The lid of a round dust-collecting tower. The user opens it to change the bag.

Datum: the tower's axis at floor level; y to the rear (mm).

- Tower shell: top edge at z 365, 202 outside, 197.4 inside
- Bag chamber: rim at z 361.3, 182.6 outside, 178.2 inside; a 3.5 thick foam ring, 183 × 170.4, seals lid to rim
- Vacuum up to 20 kPa
- Hinge axis at y 106, z 359.5: a 3 mm pin through two shell lugs, x ±17 to ±20, below a notch in the shell's edge, ±23.6 wide and down to z 363.6; opens 100° and bears 8 N at its edge against the stop
- Finger opening in the shell's front: 34 wide, z 355.5 to 362
- Dust bag: top at z 353; its card collar, x ±34.6 at y −42, reaches z 354
- Two 4 × 2 magnets in the chamber, tops at z 362, radius 95, 20° either side of the front
- A lid sensor needs such a magnet at y 0, x 95
- Top at most z 410; 30,000 a year

Vacuum rules this lid: 20 kPa on a 90 mm radius is about 500 N. A plain 3.2 mm ABS disc would sink by several millimetres. Eight radial ribs and two rings, 9.3 mm deep, make it about five times as stiff along the ribs; the sag that remains is to be tested. Even if it were five times as stiff all over, the lid, held only at the shell's edge, would sink by some 3 mm in the middle and over 2 mm above the bag's collar, and a front rib of full depth, only 0.5 mm above that collar, would press on it. So this rib's lower edge rises from z 354.5 to 358.5 between y −37 and −47, with sloping ends. That leaves 5.3 mm of rib, and 4.5 mm of room above the collar: some 2 mm for a lid that sinks further, which the test must show to be enough. The load goes into the shell's edge, on which the 202 mm rim rests.

The outer rib ring, 170 mm across, also centres the foam. The seal has 2.5 mm of room and is squeezed by 1 mm.

Two lugs hold the hinge pin tightly in 2.96 mm holes, just outside the shell's lugs, so the pin turns in the shell. A tail covers the hinge from above.

At the front a curved wall closes the finger opening from behind, and a small ledge gives a nail its hold. The wall is 194 mm across outside and the ledge 196.4, so the ledge is 1.2 mm deep, with 0.5 mm of room to the shell. On a wall of 196.4 mm, a ledge of 197.2 would jut out only 0.4 mm and clear the shell by 0.1 mm, less than mouldings of this size vary. Three bosses take 4 mm magnets: two meet those in the chamber, one works the sensor.

All this is one ABS moulding. Only the hinge holes need a side pin.

CAD program (CadQuery, mm):

```python
"""Dock lid. Pushed against its stop, the hinge bears twice the 4 N that tip the dock."""

import math
import cadquery as cq

WALL = 2
DRAFT = 0.55
R = 170
TOWER_R = 100
TOWER_H = 367
RECESS_W = 34
RECESS_Z = (355.5, 362)
HINGE = (106, 359.5)
HINGE_HALF = 23.3
LID_T = 3.2
LID_MAGNET = (95, 0)
LID_CATCH = (-70, -110)
SLOPE = math.tan(math.radians(DRAFT))


def polar(radius, angle):
    return radius * math.cos(math.radians(angle)), radius * math.sin(math.radians(angle))


def drafted_box(x0, x1, y0, y1, top, bottom):
    """A block that narrows downward by the draft."""
    plane = cq.Workplane("YX", origin=((x0 + x1) / 2, (y0 + y1) / 2, top))
    return plane.rect(y1 - y0, x1 - x0).extrude(top - bottom, taper=DRAFT)


def drafted_ring(outer, inner, top, bottom):
    """A ring, given by its diameters, whose wall narrows downward by the draft."""
    lean = (top - bottom) * SLOPE
    return (
        cq.Workplane("YZ")
        .polyline([(inner / 2, top), (inner / 2 + lean, bottom), (outer / 2 - lean, bottom), (outer / 2, top)])
        .close()
        .revolve(360, (0, 0, 0), (0, 1, 0))
    )


CATCH_MAGNETS, LID_MAGNET_Z = [polar(LID_MAGNET[0], angle) for angle in LID_CATCH], TOWER_H - WALL - 3

under, inner, (y, z) = TOWER_H - WALL, TOWER_H - LID_T, HINGE

lid = (
    cq.Workplane("YZ")
    .moveTo(0, inner)
    .lineTo(TOWER_R - 3, inner)
    .lineTo(TOWER_R - 2.8, under)
    .lineTo(TOWER_R + 1, under)
    .lineTo(TOWER_R + 1, TOWER_H - 0.8)
    .tangentArcPoint((-0.8, 0.8))
    .lineTo(0, TOWER_H)
    .close()
    .revolve(360, (0, 0, 0), (0, 1, 0))
)

# hinge
tail = (
    cq.Workplane("YZ")
    .polyline([(90, inner), (y + 6.5, inner), (y + 6.5, TOWER_H), (90, TOWER_H)])
    .close()
    .extrude(HINGE_HALF, both=True)
    .edges("|X and >Z and >Y")
    .fillet(0.4)
)
lid = lid.union(tail)
for s in (1, -1):
    x0, x1 = s * (HINGE_HALF - 1.5) - 1.5, s * (HINGE_HALF - 1.5) + 1.5
    lug = (
        cq.Workplane("YZ", origin=(x0, 0, 0))
        .polyline([(y - 3.6, under), (y + 6, under), (y + 5.9, z - 6.4), (y, z - 4), (y - 3.4, z - 2)])
        .close()
        .extrude(x1 - x0)
        .intersect(drafted_box(x0, x1, -R, R, under, under - 12))
    )
    lid = lid.union(lug)
lid = lid.cut(cq.Workplane("YZ").center(y, z).circle(2.96 / 2).extrude(24, both=True))

# ribs against the vacuum
lid = lid.union(drafted_ring(170, 167, under + 1, under - 10.5))
lid = lid.union(drafted_ring(61, 58, under + 1, under - 10.5))
rib = drafted_box(30, 84, -0.7, 0.7, under + 1, under - 10.5)
for angle in range(0, 360, 45):
    lid = lid.union(rib.rotate((0, 0, 0), (0, 0, 1), angle))

# the front rib clears the bag's collar when the lid sinks
clearance = (
    cq.Workplane("YZ")
    .polyline([(-53, under - 11.5), (-31, under - 11.5), (-36, under - 6.5), (-48, under - 6.5)])
    .close()
    .extrude(1, both=True)
    .edges("|X and >Z")
    .fillet(2)
)
lid = lid.cut(clearance)

# back of the finger recess
top, bottom = under + 1, RECESS_Z[0] - 2
lid = lid.union(
    drafted_ring(194, 190.6, top, bottom).intersect(
        drafted_box(-RECESS_W / 2 - 4, RECESS_W / 2 + 4, -R, 0, top, bottom)
    )
)

# nail ledge
bottom = RECESS_Z[1] - 1
lid = lid.union(
    drafted_ring(196.4, 193, top, bottom).intersect(
        drafted_box(-RECESS_W / 2 + 3, RECESS_W / 2 - 3, -R, 0, top, bottom)
    )
)

# magnets
magnets = [LID_MAGNET, *CATCH_MAGNETS]
height = under + 1 - LID_MAGNET_Z
for centre in magnets:
    boss = cq.Solid.makeCone(
        3.3, 3.3 - height * SLOPE, height, cq.Vector(*centre, under + 1), cq.Vector(0, 0, -1)
    )
    lid = lid.union(cq.Workplane(obj=boss))
lid = lid.cut(
    cq.Workplane("XY", origin=(0, 0, LID_MAGNET_Z)).pushPoints(magnets).circle(4.1 / 2).extrude(2)
)

result = lid
```
